This shaft carries the swinging half of a drone's camera mount, 24 N centred up to 120 mm in front of a 3 mm thick back plate, and turns it from a belt pulley behind. Measured backward from the plate's front face, the shaft passes a 12.8 mm hole with three M3 threads round it on a 22 mm circle, then two 6800 bearings with 10 mm bores at 5.5 to 10.5 and 23.5 to 28.5 mm, then a pulley with a 10 mm bore from 35.5 to 55.7 mm, whose last 7.5 mm is a hub with an M5 set screw. The belt gives up to 3.6 N m and then pulls sideways with 188 N; one goes into each of 150 drones a year.

Plate, bearings and pulley must share one axis, so I turn the whole shaft in one chucking, with its flange in one piece, from 7075-T6.

The flange, 30 mm across and 3 mm thick, lies in front of the plate and is screwed to it. A 12.6 mm shoulder fits the plate's hole and ends at 5.35 mm, which leaves 0.15 mm of end play before the first bearing. A circlip in a 9.6 mm groove behind the second one holds the shaft in.

The rest is 10 mm, as the bearings and pulley ask. The bending is worst at the bearings: 24 N × 128 mm = 3.1 N m at the first, or 31 MPa, and 188 N × 15.9 mm = 3.0 N m at the second. The torque adds about 21 MPa of shear in the groove. Both are low for this alloy.

The last 7.5 mm has a flat, 0.5 mm deep, for the set screw. The end has a centre hole, which steadies it in the lathe.

CAD program (CadQuery, mm):

```python
"""Roll shaft."""

import math
import cadquery as cq

M3_CLEAR = 3.4
HANGER_T = 2.5
YOKE_T = 3
TRAY_T = 2.5
HANGER_Y = -87
YOKE_Y = -66
YOKE_X = 89
TRAY_X = 84
BEARING = (10, 19, 5)
HOUSING_H = 7
ROLL_FLANGE_T = 5
ROLL_NOSE = 18
SHAFT_FLANGE_D, SHAFT_FLANGE_T, SHAFT_PCD, SHOULDER_D, SHAFT_FLAT, CENTRE_DEEP = 30, 3, 22, 12.6, 0.5, 2.2
CLIP_T, CLIP_GROOVE_D, CLIP_GROOVE_W = 1, 9.6, 1.1  # DIN 471 10 x 1
END_PLAY, IDLE_FLOAT = 0.15, 0.6  # this shaft has the end play; the float is for another shaft of the mount
PULLEY_OFF = 12
PULLEY_FACE = 10.3
PULLEY_FLANGE_T = 1.2
PULLEY_HUB_L = 7.5
PULLEY_W = PULLEY_FACE + 2 * PULLEY_FLANGE_T
ROLL_BACK, PITCH_BACK = YOKE_Y - HANGER_Y + HANGER_T, YOKE_X + YOKE_T - TRAY_X + TRAY_T
SHAFTS = {"roll": (ROLL_BACK - ROLL_NOSE - END_PLAY, ROLL_BACK + ROLL_FLANGE_T, ROLL_BACK + PULLEY_OFF + PULLEY_W + PULLEY_HUB_L),
          "pitch": (PITCH_BACK + HOUSING_H - BEARING[2] - END_PLAY, PITCH_BACK + HOUSING_H, PITCH_BACK + PULLEY_OFF + PULLEY_W + PULLEY_HUB_L),
          "idle": (PITCH_BACK + HOUSING_H - BEARING[2] - IDLE_FLOAT, PITCH_BACK + HOUSING_H + IDLE_FLOAT, PITCH_BACK + HOUSING_H + 4)}

kind = "roll"

shoulder, clip, end = SHAFTS[kind]
shaft = (
    cq.Workplane("XY").circle(SHAFT_FLANGE_D / 2).extrude(-SHAFT_FLANGE_T)
    .union(cq.Workplane("XY").circle(SHOULDER_D / 2).extrude(shoulder))
    .union(cq.Workplane("XY").circle(BEARING[0] / 2).extrude(end))
    .faces(">Z").edges().chamfer(0.5)
)

groove = (
    cq.Workplane("XY", origin=(0, 0, clip - (CLIP_GROOVE_W - CLIP_T) / 2))
    .circle(BEARING[0]).circle(CLIP_GROOVE_D / 2).extrude(CLIP_GROOVE_W)
)
screws = (
    cq.Workplane("XY").polarArray(SHAFT_PCD / 2, -90, 360, 3)
    .circle(M3_CLEAR / 2).extrude(-SHAFT_FLANGE_T)
)
shaft = shaft.cut(groove).cut(screws)

if kind != "idle":
    # flat for the pulley's set screw
    flat = (
        cq.Workplane("XY", origin=(BEARING[0] / 2 - SHAFT_FLAT, 0, end - PULLEY_HUB_L))
        .box(1, BEARING[0], PULLEY_HUB_L, centered=(False, True, False))
    )
    # centre hole
    centre = (
        cq.Workplane("XZ")
        .polyline([(0, end - CENTRE_DEEP), (CENTRE_DEEP * math.tan(math.radians(30)), end), (0, end)])
        .close().revolve(360, (0, 0), (0, 1))
    )
    shaft = shaft.cut(flat).cut(centre)

result = shaft
```
